Where the lead leaves an off-road model's servo, dust and splashes must stay out, and a tug must not reach the solder joints.

With x measured from the body's centre, the aluminium end wall runs from x = −20.7 (outside) to −20.0 (inside) at its middle. The inside face is curved, R9.25 about x = −10.75. A notch 6 mm wide and 3.1 mm high is open at the bottom until the lower cover closes it. The lead is flat: three cores of 1.4 mm side by side, at mid height of the notch. Keep within x = −18 inside and −25 outside, and within 7.8 mm of width. The piece is put in from below, already on the lead. Quantity: 20,000 a year.

Sealing an open notch needs something that the lower cover can squeeze, so this is a moulded NBR block. It is 3.6 mm high when free. The cover presses it to 3.1 mm, which closes the notch and tightens the rubber on the lead.

The slot for the lead is 4.1 × 1.3 mm, 0.1 mm under the lead's 4.2 × 1.4, so it grips before the cover goes on.

A neck 6 mm wide fills the notch. On each side of the wall the block widens to 7.6 mm, so it cannot be pulled out or pushed in. The inner shoulder follows the wall's curve and bears over its whole face. Outside, the rubber tapers back to 6 mm at x = −24 and supports the lead for 3.3 mm beyond the wall.

The block alone does not keep a tug from the solder joints, because the lead can slide in it. Only the rubber within the 0.7 mm wall is squeezed, from 2.3 to 1.7 mm above and below the lead together. That is a quarter, or about 1 MPa in a rubber of 60 Shore A. On two faces of 4.2 × 0.7 mm it presses with 6 N in all, so the lead slips at under 10 N, and a tug is easily 20 N. So the three cores are bonded to the control board by their insulation, with a bead of epoxy 3 mm long in the 3.9 mm between the solder joints and the rubber. All round three cores of 1.4 mm that is about 40 mm², so a tug of 20 N loads the bond with 0.5 MPa. Epoxy holds over 1 MPa on clean PVC but hardly grips silicone, so the lead's insulation is PVC. The board's edge passes the pull on to the end wall.

The bead is laid and cured before the board goes in. Meanwhile the lead is held as it will lie, with its middle 2.45 mm below the board where it enters the rubber. Glued flat to the board, it could not bend down to the notch in the last millimetre. The board's designer is asked to keep 4 × 7 mm of the underside free of parts there.

The section is the same over the full height, so the mould opens simply, with one slide for the slot.

The model, in FreeCAD:

```python
"""Lead grommet. Drawn free, a little taller than its notch.."""

import FreeCAD as App
import Part
from FreeCAD import Vector

LENGTH = 41.8
BASE_TOP = 3.0
GEAR_MODULE = 0.5
PINION_3_TEETH, OUTPUT_WHEEL_TEETH = 10, 33
AXIS_B = 0.0  # the body's centre
AXIS_A = AXIS_B - GEAR_MODULE * (PINION_3_TEETH + OUTPUT_WHEEL_TEETH) / 2  # the output
REBATE_R = 9.25
BAND_DEPTH = 0.2
WIRE_D, NOTCH_WIDTH, NOTCH_HEIGHT = 1.4, 6.0, 3.1
GROMMET_WIDTH, GROMMET_INNER_X, GROMMET_OUTER_X = 7.6, -18.3, -24.0
GROMMET_SQUEEZE, LEAD_GRIP = 0.5, 0.1  # the bottom cover squeezes the grommet onto the lead, to seal it; epoxy on the board holds the lead against a tug
LEAD_Z = BASE_TOP + NOTCH_HEIGHT / 2


def lead_slot(start, end):
    """The way of the flat lead through its grommet."""
    r = (WIRE_D - LEAD_GRIP) / 2
    y = (3 * WIRE_D - LEAD_GRIP) / 2 - r
    low, high = LEAD_Z - r, LEAD_Z + r
    outline = Part.Wire([
        Part.LineSegment(Vector(start, -y, low), Vector(start, y, low)).toShape(),
        Part.Arc(Vector(start, y, low), Vector(start, y + r, LEAD_Z), Vector(start, y, high)).toShape(),
        Part.LineSegment(Vector(start, y, high), Vector(start, -y, high)).toShape(),
        Part.Arc(Vector(start, -y, high), Vector(start, -y - r, LEAD_Z), Vector(start, -y, low)).toShape(),
    ])
    return Part.Face(outline).extrude(Vector(end - start, 0, 0))


outside, half = BAND_DEPTH - LENGTH / 2, GROMMET_WIDTH / 2
height = NOTCH_HEIGHT + GROMMET_SQUEEZE
bottom = LEAD_Z - height / 2

# the inner flange, rounded to the rebate
inner = Part.makeBox(GROMMET_INNER_X - outside, GROMMET_WIDTH, height, Vector(outside, -half, bottom))
inner = inner.common(Part.makeCylinder(REBATE_R, height + 2, Vector(AXIS_A, 0, bottom - 1)))

# the neck in the notch
neck = Part.makeBox(GROMMET_INNER_X - outside, NOTCH_WIDTH, height, Vector(outside, -NOTCH_WIDTH / 2, bottom))

# the outer flange, tapered outwards
points = [
    (outside, -half),
    (outside, half),
    (outside - 1, half),
    (GROMMET_OUTER_X, NOTCH_WIDTH / 2),
    (GROMMET_OUTER_X, -NOTCH_WIDTH / 2),
    (outside - 1, -half),
]
profile = Part.makePolygon([Vector(x, y, bottom) for x, y in points + points[:1]])
outer = Part.Face(profile).extrude(Vector(0, 0, height))

grommet = neck.multiFuse([inner, outer]).removeSplitter()
grommet = grommet.cut(lead_slot(GROMMET_OUTER_X, GROMMET_INNER_X))

result = grommet
Part.show(result)
```
